In each finger of a gripper, this lever turns through 50° with a 5 mm root pin and passes the drive's push on to the fingertip. From the root pin's axis, and sideways from the finger's middle, a drive link acts on a 5 mm pin at 18.7 mm with 350 N and a coupler on another at 30.6 mm with 160 N; both links are 4 mm thick, lie from 5.5 to 9.5 mm to one side and have a 0.4 mm bush flange on the inner face. The drive link, a bar 6 mm wide with an eye of 6.7 mm radius on the lever's pin and 0.3 mm chamfers, comes from below and swings from square to the lever to 46° back toward the root, while a second link straddles the root with bush flanges at ±8.1 mm and an ear of 5 mm radius out to 12.5 mm. The root pin has a flat, 0.5 mm deep, at its middle and must not slip; 1,200 levers are needed a year, for dry indoor use.

Both links lie to one side, so a plain arm would twist its pins. I make a fork that holds each pin on both sides, milled from 7075-T6 for strength at low weight.

The fork is open from 5.0 to 9.6 mm, which leaves 0.1 mm beside each link and its flange. Its cheeks are about 3 mm thick and bored 6.5 mm for bronze bushes. The more heavily loaded middle pin gets a bulge of 6.5 mm radius; the end eye has 5 mm.

The outer cheek must clear the straddling link's ear, so it starts 7 mm from the root. It is joined to the rest only by a bridge across the fork. I step the fork's floor: 9.2 mm from the root on the lower side, where the drive link swings back, and 10.4 mm elsewhere. The bridge is then 3.4 mm thick over the middle 5 mm of its height. The lower floor has corners of 0.8 mm radius, the rest of the fork 1.6 mm. With 1.6 mm here too, the corner at the outer cheek would reach 0.06 mm into the edge of the drive link at 46°, and further when the link lies against that cheek. With 0.8 mm it clears the link by 0.29 mm, and by 0.1 mm when the link lies against the cheek. The step is only 2 mm high at these corners, so a 1.5 mm end mill can cut them.

The hub is 16 mm wide, 0.1 mm clear of each flange. A radial M3 set screw bears on the pin's flat.

The model, in CadQuery:

```python
"""Rocker. Along x from the root pin: a hub, and a fork for the drive link and the coupler."""

import cadquery as cq

LEAD_IN = 0.3
ROCKER_MID, ROCKER_L = 18.7, 30.6
PIN_D = 5
EYE_R, EYE_T, EYE_W = 5, 4, 5.5  # eyes lie from EYE_W to EYE_W + EYE_T
BUSH_D = 6.5
BUSH_FLANGE_T = 0.4
PLAY = 0.1
FORK_IN, FORK_OUT = EYE_W - BUSH_FLANGE_T - PLAY, EYE_W + EYE_T + PLAY
HUB_W = 8
LINK_W = 12.5
ROCKER_W = 9
ROCKER_BLEND = 3.2
CHEEK_NOSE = 5
FORK_R, STEP_R = 1.6, 0.8  # the lower floor has tighter corners, to clear the drive link's edge when it is swung back
BULGE_R = 6.5
ARM_W, CHEEK_START, SLOT_START = 2, 7, 9.2  # rocker: inner face of its arm, start of its cheek and of its fork
BRIDGE_END, BRIDGE_STEP = 10.4, 2.5  # the fork's floor is stepped: it is deep only where the drive link swings, and leaves the cheek a thick bridge


def rounded(x0, x1, y0, y1, r):
    return cq.Sketch().push([((x0 + x1) / 2, (y0 + y1) / 2)]).rect(x1 - x0, y1 - y0).reset().vertices().fillet(r)


def through(d, x, low, high):
    """A bore along z with a lead-in at each end."""
    r = d / 2
    return (
        cq.Workplane("XZ")
        .polyline([(0, low), (r + LEAD_IN, low), (r, low + LEAD_IN), (r, high - LEAD_IN), (r + LEAD_IN, high), (0, high)])
        .close()
        .revolve(360, (0, 0, 0), (0, 1, 0))
        .translate((x, 0, 0))
    )


side = cq.Workplane("XY", origin=(0, 0, ARM_W))
rocker = (
    side.pushPoints([(0, 0), (ROCKER_L, 0)]).circle(EYE_R).extrude(LINK_W - ARM_W)
    .union(side.center(ROCKER_MID, 0).circle(BULGE_R).extrude(LINK_W - ARM_W))
    .union(side.center(ROCKER_L / 2, 0).rect(ROCKER_L, ROCKER_W).extrude(LINK_W - ARM_W))
    .edges("|Z")
    .filter(lambda e: abs(abs(e.Center().y) - ROCKER_W / 2) < 0.01)
    .fillet(ROCKER_BLEND)
)

# the cheek stops short of the wide link's ear
nose = [(CHEEK_START, CHEEK_NOSE / 2), (CHEEK_START + EYE_R, CHEEK_NOSE / 2 + EYE_R), (-2 * EYE_R, CHEEK_NOSE / 2 + EYE_R)]
rocker = (
    rocker.cut(
        cq.Workplane("XY", origin=(0, 0, HUB_W))
        .polyline(nose + [(x, -y) for x, y in reversed(nose)])
        .close()
        .extrude(LINK_W)
    )
    .union(cq.Workplane("XY").cylinder(2 * HUB_W, EYE_R))
    .faces("<Z or >Z")
    .edges()
    .chamfer(LEAD_IN)
)

rocker = rocker.cut(
    cq.Workplane("XZ")
    .placeSketch(rounded(BRIDGE_END, 2 * ROCKER_L, FORK_IN, FORK_OUT, FORK_R))
    .extrude(BULGE_R + 1, both=True)
).cut(
    cq.Workplane("XZ", origin=(0, -BRIDGE_STEP, 0))
    .placeSketch(rounded(SLOT_START, 2 * ROCKER_L, FORK_IN, FORK_OUT, STEP_R))
    .extrude(BULGE_R)
)

rocker = rocker.cut(through(PIN_D, 0, -HUB_W, HUB_W))
for x in (ROCKER_MID, ROCKER_L):
    rocker = rocker.cut(through(BUSH_D, x, ARM_W, LINK_W))

# set screw hole
rocker = rocker.cut(cq.Workplane("YZ").circle(1.5).extrude(-2 * EYE_R))

result = rocker
```
